On the left of a welding robot's forearm an open belt room needs a removable cover against spatter and dust, 1,200 a year. Its flat joint follows the forearm's rim: a 64 mm radius round the wrist's tilt axis, then back to 423 mm behind that axis, with the top edge 61 to 113 mm above it and the lower edge rising from 43 mm below to 7 mm above. M4 threads in the rim lie, behind and above the axis, at 394/94, 188/97, 65/67, 75/−22, 240/15 and 398/12 mm; two pulleys with 42 mm flanges, one on the axis and one at 332/73 mm, stand 16 mm proud of the joint, and a separate cap, 108 mm across with a 95.9 mm spigot, 4 mm deep, closes an opening over the tilt axis.

A large, thin shell with a curved outside and bosses inside is a natural casting. A metal die repeats it well at this volume, and A356 stands up to spatter where plastic would melt.

The cover is 24 mm high. Its room is 19 mm deep, so the pulleys clear the flat of the roof by 3 mm, and the roof is 5 mm thick. Over the top of the rear pulley the roof already slopes down, and the gap is 2 mm. The outside curves in toward the top, by 32 mm along the arm but only 9 mm round the wrist, where the cap needs its land.

Six bosses run down to the joint. Their screw seats lie 12 mm above it, in wells that sink the heads out of the way. After casting, the joint face is milled flat, the screw holes are drilled, and the 96 mm opening is bored for the cap.

CAD program (FreeCAD, mm):

```python
"""Left cover. x runs forward along the forearm, y outward and z up; the tilt axis is at x = 710, z = 0, and the joint at y = 68."""

import math
import FreeCAD as App
import Part
from FreeCAD import Vector


def polar(radius, angle):
    return radius * math.cos(math.radians(angle)), radius * math.sin(math.radians(angle))


FOREARM = 710  # x of the wrist's tilt axis
STOCK = 3  # left on the machined faces of sand castings
DIE_STOCK = 2  # and of die castings
CLEAR = {3: 3.4, 4: 4.5, 5: 5.5, 6: 6.6, 8: 9, 10: 11, 16: 18}
COUNTERBORE = {3: 6, 4: 8, 5: 10, 6: 11, 8: 15, 10: 18}
FORE_SIDE = 68
CHEEK = 64
FORE_TOP = [(324, 112), (400, 113), (480, 110), (560, 99), (630, 81)]
FORE_UNDER = [(610, -22), (540, -3), (460, 7), (380, 7), (294, 2)]
FORE_REAR, CHEEK_JOINS = (291, 66), (108, 222)
CHEEK_SCREWS = [(316, 94), (522, 97), (645, 67), (635, -22), (470, 15), (312, 12)]
BOSS_SEAMS = [135, 90, 75, -110, -90, -90]  # towards the wall that each screw boss runs into
COVER_CROWN = [(FORE_SIDE - DIE_STOCK, 0, 0), *[(76 + 16 * v, 32 - 31.5 * u, 9 - 8.5 * u) for u, v in (polar(1, a) for a in range(15, 91, 15))]]
COVER_ROOM = [(FORE_SIDE - DIE_STOCK - 1, 4.5, 4.5), (78, 5.5, 5), (82.5, 10, 7), (86, 19, 10), (87, 33, 12)]
COVER_SEAT = 80
CAP_BORE = 96
OUTWARD = Vector(0, 1, 0)


def rod(x, z, d, low, high):
    """A cylinder along y."""
    return Part.makeCylinder(d / 2, high - low, Vector(x, low, z), OUTWARD)


def screw_wells(depth):
    """Cast pockets for M4 heads, from their seats upward."""
    r = COUNTERBORE[4] / 2
    return [Part.makeCone(r, r + depth * 0.045, depth, Vector(x, COVER_SEAT, z), OUTWARD) for x, z in CHEEK_SCREWS]


def screw_bosses(y, d, depth, draft):
    """Round bosses that widen outward from y."""
    bosses = []
    for (x, z), seam in zip(CHEEK_SCREWS, BOSS_SEAMS):
        boss = Part.makeCone(d / 2, d / 2 + depth * math.tan(math.radians(draft)), depth)
        u, v = polar(1, seam)
        turn = App.Rotation(Vector(u, 0, v), Vector(), OUTWARD, "ZXY")
        boss.Placement = App.Placement(Vector(x, y, z), turn)
        bosses.append(boss)
    return bosses


def spline(points):
    curve = Part.BSplineCurve()
    curve.interpolate(points)
    return curve.toShape()


def cheek_shape(y, inset, round_inset):
    """The forearm from the side, as a wire at y."""
    r = CHEEK - round_inset
    heights = [CHEEK * math.sin(math.radians(a)) + s * inset * k for a, s, k in zip(CHEEK_JOINS, (-1, 1), (1.05, 1.15))]
    upper, lower = (Vector(FOREARM - math.sqrt(r * r - z * z), y, z) for z in heights)
    over = [Vector(x, y, z - inset) for x, z in FORE_TOP]
    below = [Vector(x, y, z + inset) for x, z in FORE_UNDER]
    over[0].x += inset / 2
    below[-1].x += inset
    rear = Vector(FORE_REAR[0] + inset, y, FORE_REAR[1] - inset / 5)
    return Part.Wire([
        spline([*over, upper]),
        Part.Arc(upper, Vector(FOREARM + r, y, 0), lower).toShape(),
        spline([lower, *below]),
        Part.Arc(below[-1], rear, over[0]).toShape(),
    ])


skirt, *crown = [cheek_shape(*section) for section in COVER_CROWN]
outer = Part.makeLoft([skirt, crown[0]], True, True)
outer = outer.fuse(Part.makeLoft(crown, True, False, False, 8))
outer = outer.cut(screw_wells(14))

room = Part.makeLoft([cheek_shape(*section) for section in COVER_ROOM], True, True)
room = room.cut(screw_bosses(FORE_SIDE - DIE_STOCK - 2, 13, 30, 2.5))

cover = outer.cut(room)
joint = rod(530, 30, 520, FORE_SIDE - STOCK - 2, FORE_SIDE)
holes = [rod(x, z, CLEAR[4], COVER_SEAT - 16, COVER_SEAT) for x, z in CHEEK_SCREWS]
bore = rod(FOREARM, 0, CAP_BORE, COVER_ROOM[-1][0] - 0.5, COVER_ROOM[-1][0] + 6)
cover = cover.cut([joint, *holes, bore])

result = cover
Part.show(result)
```
